Single-use pipettes, 5 million a year, need an upper chamber showing watery liquid from 31.6 to 40 ml, with 1 ml spare. Measured up from its rim, it stands on a clear polystyrene shaft 20.45 mm across, whose 2 mm tongue narrows from 18.6 to 18.3 mm around a 17.5 mm bore and has a notch opposite the scale, 3.2 mm wide and 1 mm deep with 10° sides; the shaft's land around the tongue carries a melt ridge 0.5 mm wide and 0.3 mm high; the 31.6 ml level is at 2 mm, and the joint is airtight, without adhesive. The top, at most 104 mm up, is 8.0 mm across, goes 12 mm into a controller's silicone nose (9.3 narrowing to 4.3 mm over 22 mm) under 20 N and holds a soft 6.3 × 14 mm filter, loaded from above, while the shaft's tip, at -276 mm, takes 2 N sideways; lines are due every 0.5 ml, without side slides or printer.

Spare room included, 9.4 ml must fit above the 2 mm level. A bore of 17.5 narrowing to 16.7 mm holds 10 ml in 43.5 mm, and the narrowing lets the core leave by the rim. Injection moulding in clear medical polystyrene matches the shaft, so the two can be welded. The socket clears the tongue by 0.1 mm a side, and a 3 mm lug finds the notch.

The mouthpiece is the critical section. Beside the nose's grip the side push gives 2 × 337/42 = 16 MPa, so the wall there is about 1.3 mm, and a 2.5 mm radius eases the root into a 1.5 mm shoulder.

The filter's seat, 5.4 to 5.7 mm, squeezes it by 0.6 to 0.9 mm. A rib with a 4.8 mm opening stops it. Core and upper pin meet at the rib's top, so the rib is no undercut. Lines and the six limit dots are 0.08 mm deep, for wiped ink.

The part in CadQuery (millimetres):

```python
"""Reservoir. Inverted cup with the mouthpiece and the rib that stops the plug; the origin is at its rim."""

from math import asin, atan2, degrees, pi, radians, tan
import cadquery as cq

LENGTH = 345
OUTLET_TOP = 5.5
CONE_TOP = 37.5
BARREL_TOP = 249
FLARE_BORE_TOP = 271.5
SEAM = 276
COLLAR_TOP = 279
SHOULDER = 323
RIB_FOOT, RIB_TOP = 326, 329
OUTLET_BORE = 2.75
BARREL_FOOT_BORE = 11.4
BARREL_TOP_BORE = 12.9
COLLAR_D, SEAM_BORE = 20.5, 17.5
SHOULDER_D, SHOULDER_BORE = 19.5, 16.7
MOUTH_D, MOUTH_ROOT_D = 8, 8.5  # standard serological pipette mouth end, for a controller's rubber nose
MOUTH_BORE, SEAT_BORE, RIB_BORE, RIB_FOOT_BORE, ROOT_BORE = 5.7, 5.4, 4.8, 5.2, 5.3
DRAFT = 0.5  # on collar and seam bore; the barrel keeps its 0.2 degrees, and the outlet is parallel
SHOULDER_WALL, CEILING_R, THROAT_R = 1.5, 0.8, 2
ROOT_R = 2.5  # spreads the bending of the whole pipette from the mouthpiece into the shoulder
SHOULDER_R = 2
LIP_R = 0.3
BLEND_R = 10
LEAD_IN, LEAD_IN_DEPTH = 0.5, 1.5  # for the plug
TONGUE_ROOT_D, TONGUE_TOP_D, TONGUE_HEIGHT = 18.6, 18.3, 2
TONGUE_PLAY = 0.2  # the flash trap, with room for twice the ridge
KEY_WIDTH, KEY_DEPTH, KEY_HEIGHT, KEY_TAPER = 3, 2, 1, 10  # lines up the two halves of the reservoir's scale
NOMINAL_ML = 25
FULL_ML = 40
RESERVOIR_STEPS = 2
RESERVOIR_LONG, RESERVOIR_SHORT = (-6, 2.5, 0.45), (-6, -3.2, 0.4)
DOTS, DOT_D = 6, 0.8
TICK_DEPTH = 0.08
STEP = SEAM + TONGUE_HEIGHT
CEILING = SHOULDER - SHOULDER_WALL
SEAM_D = COLLAR_D - 2 * (COLLAR_TOP - SEAM) * tan(radians(DRAFT))
FLARE_BORE = SEAM_BORE - 2 * (STEP - FLARE_BORE_TOP) * tan(radians(DRAFT))
TONGUE = [(TONGUE_ROOT_D, SEAM, 0), (TONGUE_TOP_D, STEP, 0)]
SHAFT_BORE = [(OUTLET_BORE, 0, 0), (OUTLET_BORE, OUTLET_TOP, BLEND_R), (BARREL_FOOT_BORE, CONE_TOP, BLEND_R),
              (BARREL_TOP_BORE, BARREL_TOP, BLEND_R), (FLARE_BORE, FLARE_BORE_TOP, BLEND_R), (SEAM_BORE, STEP, 0)]
CUP_OUTSIDE = [(SEAM_D, SEAM, 0), (COLLAR_D, COLLAR_TOP, 0), (SHOULDER_D, SHOULDER, SHOULDER_R),
               (MOUTH_ROOT_D, SHOULDER, ROOT_R), (MOUTH_D, LENGTH, LIP_R)]
SOCKET = [(d + TONGUE_PLAY, z, 0) for d, z, _ in TONGUE]
CUP_BORE = [(SEAM_BORE, SEAM, 0), (SEAM_BORE, STEP, 0), (SHOULDER_BORE, CEILING, CEILING_R),
            (ROOT_BORE, CEILING, THROAT_R), (RIB_FOOT_BORE, RIB_FOOT, 0), (RIB_BORE, RIB_TOP, 0)]
PLUG_BORE = [(SEAT_BORE, RIB_TOP, 0), (MOUTH_BORE, LENGTH - LEAD_IN_DEPTH, 0), (MOUTH_BORE + 2 * LEAD_IN, LENGTH, 0)]


def level(ml):
    """Height at which the bore, a stack of cones, holds so many millilitres."""
    corners, left = SHAFT_BORE + [(SHOULDER_BORE, CEILING, 0)], 1000 * ml
    for (d0, z0, _), (d1, z1, _) in zip(corners, corners[1:]):
        holds = pi / 12 * (z1 - z0) * (d0**2 + d0 * d1 + d1**2)
        if left <= holds:
            d = (d0**3 + (d1**3 - d0**3) * left / holds) ** (1 / 3)
            return z0 + 12 * left / (pi * (d0**2 + d0 * d + d**2))
        left -= holds


def on_wall(wall, z):
    """Place in a wall's half section at a height, with x square to the wall and y = 0 at its foot."""
    for (d0, z0, _), (d1, z1, _) in zip(wall, wall[1:]):
        if z0 <= z < z1:
            radius = (d0 + (d1 - d0) * (z - z0) / (z1 - z0)) / 2
            tilt = degrees(atan2((d0 - d1) / 2, z1 - z0))
            return cq.Location((radius, z - wall[0][1], 0), (0, 0, 1), tilt)


def round_body(corners, base=0):
    """The solid inside a wall, with z = 0 at the height base."""
    points = [(d / 2, z - base) for d, z, _ in corners]
    foot, top = (0, points[0][1]), (0, points[-1][1])
    half = cq.Sketch().polygon([foot, *points, top, foot])
    for point, (_, _, radius) in zip(points, corners):
        if radius:
            half = half.vertices(cq.selectors.NearestToPointSelector(point)).fillet(radius).reset()
    return cq.Workplane("XZ").placeSketch(half).revolve(360, (0, 0, 0), (0, 1, 0))


def ticks(wall, heights, line):
    """Shallow round marks across the front of a wall, at those of the heights that fall on it."""
    left, right, width = line
    root = width**2 / (8 * TICK_DEPTH) + TICK_DEPTH / 2  # radius of the mark's bottom
    places = [on_wall(wall, z) for z in heights if wall[0][1] < z < wall[-1][1]]
    centres = [(place * cq.Location((root - TICK_DEPTH, 0, 0))).toTuple()[0] for place in places]
    front = (
        cq.Workplane("XY")
        .box(right - left, COLLAR_D, LENGTH, centered=False)
        .translate((left, -COLLAR_D, 0))
    )
    return (
        cq.Workplane("XZ")
        .pushPoints(centres)
        .circle(root)
        .revolve(360, (0, 0, 0), (0, 1, 0))
        .intersect(front)
    )


def graduation(wall, marks, steps, long, short):
    """Long lines at whole millilitres and short ones between; marks count in steps from the tip."""
    return [ticks(wall, [level(n / steps) for n in marks if n % steps == 0], long),
            ticks(wall, [level(n / steps) for n in marks if n % steps], short)]


RESERVOIR_MARKS = range(NOMINAL_ML * RESERVOIR_STEPS + 1, FULL_ML * RESERVOIR_STEPS)
RESERVOIR_SCALE = (RESERVOIR_MARKS, RESERVOIR_STEPS, RESERVOIR_LONG, RESERVOIR_SHORT)


def limit_dots():
    """The row of dots on the reservoir that marks the filling limit."""
    radius, height, _ = on_wall(CUP_OUTSIDE, level(FULL_ML)).toTuple()[0]
    first, last = (degrees(asin(x / radius)) for x in RESERVOIR_LONG[:2])
    dot = cq.Solid.makeCone(DOT_D / 2 - TICK_DEPTH, DOT_D / 2 + TICK_DEPTH, 2 * TICK_DEPTH,
                            cq.Vector(-TICK_DEPTH, 0, 0), cq.Vector(1, 0, 0))
    return (
        cq.Workplane("XY", origin=(0, 0, height))
        .polarArray(radius, first - 90, last - first, DOTS)
        .eachpoint(lambda place: dot.moved(place), True)
    )


def key(width, base=0):
    """A tapered tooth under the step, at the back: a lug in the socket, and its notch in the tongue."""
    return (
        cq.Workplane("XY", origin=(0, SEAM_BORE / 2, STEP - base))
        .rect(width, KEY_DEPTH)
        .extrude(-KEY_HEIGHT, taper=KEY_TAPER)
    )


long_ticks, short_ticks = graduation(CUP_OUTSIDE, *RESERVOIR_SCALE)

reservoir = (
    round_body(CUP_OUTSIDE, SEAM)
    .cut(round_body(SOCKET, SEAM))
    .union(key(KEY_WIDTH, SEAM))
    .cut(round_body(CUP_BORE + PLUG_BORE, SEAM))
    .cut(long_ticks)
    .cut(short_ticks)
    .cut(limit_dots())
)

result = reservoir
```
